An aluminium mast column, 50 mm wide, is held upright at its foot by a pair of these parts, one on each side face. Each stands on a steel foot plate.

- Datum: the column's rear face (x = 0, positive rearward) and the foot plate's top (z = 0).
- Through-bolts M10 at (-82, 22), (-19, 22), (-17, 273) and (-17, 331) mm.
- The foot plate reaches from x = -154 to 133 mm.
- A shaft crosses the column at (-85, 100), with an 80 mm bearing housing on one side and a 98 mm pulley on the other. Stay clear of both.
- In the mast's right-hand column, a 14 mm hole at (-16, 100) passes a key to the lift pinion's screw. Leave it open on both side faces.
- A cross bar fills x = -92 to -62, z = 230 to 270 on the inner side.
- Each part takes 0.5 kN m fore and aft during an emergency stop.
- Yearly need: 1,200.

The moment becomes a pair of horizontal forces at the upper and lower bolts. They are 280 mm apart on average, so each force is 500 / 0.28 = 1.8 kN. The part carries the upper one down to the foot as an upright cantilever.

A flat plate does this, so it is laser-cut from 8 mm S235, which welds to the foot. It is 235 mm long at the foot and tapers at the back as the moment falls. The front edge steps back behind the shaft, the key's hole and the cross bar, then comes forward again at the upper bolts. It clears the key's hole by 2 mm.

The highest bending stress is just above the step, at z = 80 mm, where 112 mm of width remains. There 1.8 kN x 222 mm on 8 x 112² / 6 gives 24 MPa. The bolt holes are 11 mm, and corners above the foot are rounded to 8 mm.

CAD program (build123d, mm):

```python
"""Gusset. Here the column's rear face lies at x = 307 and the foot plate's top at z = 135."""

from build123d import *

CLEAR = {3: 3.4, 4: 4.5, 5: 5.5, 6: 6.6, 8: 9, 10: 11, 12: 13.5}  # ISO 273 clearance holes
FLOOR_Z, FLOOR_T = 36, 4
TUBE_H = 60
TUBE_Z = FLOOR_Z + FLOOR_T
TOP_Z, TOP_T = TUBE_Z + TUBE_H, 6
CHASSIS_Z = TOP_Z + TOP_T
PAD_T = 19
FOOT_T = 10
COLUMN_Z = CHASSIS_Z + PAD_T + FOOT_T
GUSSET_T = 8
GUSSET = [(177, COLUMN_Z), (412, COLUMN_Z), (412, 230), (332, 490), (275, 490), (275, 385), (300, 375), (300, 215), (270, 180), (177, 180)]
GUSSET_BOLTS = [(225, 157), (288, 157), (290, 408), (290, 466)]


def rounds(points, d):
    """Round holes in the open sketch."""
    with Locations(*points):
        Circle(d / 2, mode=Mode.SUBTRACT)


with BuildPart() as gusset:
    with BuildSketch(Plane.XZ) as shape:
        Polygon(*GUSSET, align=None)
        fillet([v for v in shape.vertices() if v.Y > COLUMN_Z + 1], 8)
        rounds(GUSSET_BOLTS, CLEAR[10])
    extrude(amount=GUSSET_T / 2, both=True)

result = gusset.part
```
